- Leads hydrogen through the plastic end plate of a fuel cell stack and holds a screwed tube fitting. Two a stack, 4,000 a year.
- The plate is 10 mm thick here, with a plain hole of 12.9 in a boss of 18. The bush is set in from outside.
- Inner end: flush with the plate's inner face. An O-ring 7 x 2.5 is pressed between the bush and a graphite plate 2 mm further in, round a bore of 4.5.
- Outer end: a fitting with a G1/8 thread, 6 long, and a shoulder. An O-ring 10 x 1 seals under the shoulder; 20% squeeze is wanted.
- The fitting is tightened with 7 N·m and may be changed in service. The bush must neither turn nor pull out.
- No hydrogen may reach the seam between bush and plastic.
- Wet hydrogen, 0.5 bar, up to 75 °C.

Hydrogen must not find the seam, so the bush reaches right through the plate and both O-rings seal on its own end faces. That makes it 11.5 mm long: 10 mm in the plate and a head of 15 x 1.5 mm that stops it on the boss.

It is turned from stainless steel 316, which stands wet hydrogen and repeated tightening. Seat, gland and thread are cut in one chucking, so they are square to each other.

The barrel is 13 mm in diameter, 0.1 mm over the hole, and needs a knurl against the 7 N·m. A smooth one would bite only 0.05 mm into the wall and couldn't be trusted not to turn. So it has a straight knurl 13.3 mm over the crests, on the 7 mm next to the pilot, which melts 0.2 mm into the wall. It is set with heat. A groove 1.3 mm wide fills with plastic and holds it against pull. A pilot of 12.7 mm starts it straight.

The outer gland is 0.8 mm deep, which squeezes the 1 mm cord by 20%. The thread runs to a depth of 8 mm, enough for the fitting's 6. Beyond it the bore narrows to 4.5 mm and leaves a broad land for the inner O-ring.

CAD program (CadQuery, mm):

```python
"""Port bush. The fitting's seat is on z = 0; the tail's face is the land of the port's O-ring."""

import math
import cadquery as cq

PORT_BORE = 4.5
FITTING_GLAND_D, FITTING_GLAND_DEPTH = 12.2, 0.8
PORT_BOSS_T = 10
BUSH_D, BUSH_HEAD_D, BUSH_HEAD_T, BUSH_CHAMFER = 13, 15, 1.5, 0.3
BUSH_PILOT_D = 12.7
BUSH_PILOT_L = 2
BUSH_KNURL_D, BUSH_KNURL_L = 13.3, 7  # over the crests, which melt 0.2 into the wall; it starts at the pilot
BUSH_RIDGES, BUSH_RIDGE_W = 68, 0.4  # square bars, measured over their corners and half sunk in the barrel
BUSH_GROOVE_FROM = 5
BUSH_GROOVE_D = 12.2
BUSH_GROOVE_W = 1.3
BUSH_TAP_DEPTH, BUSH_CORE_D, BUSH_CORE_DEPTH, DRILL_POINT = 8, 8.8, 9.5, 140
BUSH_L = PORT_BOSS_T + BUSH_HEAD_T
BUSH_CORE_TIP = BUSH_CORE_D / 2 / math.tan(math.radians(DRILL_POINT / 2))
PIPE_D = 9.73

knurl = (
    cq.Workplane("XY")
    .workplane(offset=BUSH_PILOT_L - BUSH_L)
    .polarArray((BUSH_KNURL_D - BUSH_RIDGE_W) / 2, 0, 360, BUSH_RIDGES)
    .polygon(4, BUSH_RIDGE_W)
    .extrude(BUSH_KNURL_L)
)

groove = (
    cq.Workplane("XY")
    .workplane(offset=BUSH_GROOVE_FROM - BUSH_L)
    .circle(BUSH_HEAD_D / 2)
    .circle(BUSH_GROOVE_D / 2)
    .extrude(BUSH_GROOVE_W)
)

drill_point = cq.Workplane(
    obj=cq.Solid.makeCone(
        BUSH_CORE_D / 2,
        0,
        BUSH_CORE_TIP,
        pnt=cq.Vector(0, 0, -BUSH_CORE_DEPTH),
        dir=cq.Vector(0, 0, -1),
    )
)

bush = (
    cq.Workplane("XY")
    .circle(BUSH_PILOT_D / 2)
    .extrude(-BUSH_L)
    .union(cq.Workplane("XY").circle(BUSH_D / 2).extrude(-(BUSH_L - BUSH_PILOT_L)))
    .union(cq.Workplane("XY").circle(BUSH_HEAD_D / 2).extrude(-BUSH_HEAD_T))
    .faces("<Z or >Z")
    .edges()
    .chamfer(BUSH_CHAMFER)
    .union(knurl)
    .cut(groove)
    .faces(">Z")
    .workplane(origin=(0, 0, 0))
    .cboreHole(PIPE_D, FITTING_GLAND_D, FITTING_GLAND_DEPTH, BUSH_TAP_DEPTH)
    .faces(">Z")
    .workplane(origin=(0, 0, 0))
    .cboreHole(PORT_BORE, BUSH_CORE_D, BUSH_CORE_DEPTH)
    .cut(drill_point)
)

result = bush
```
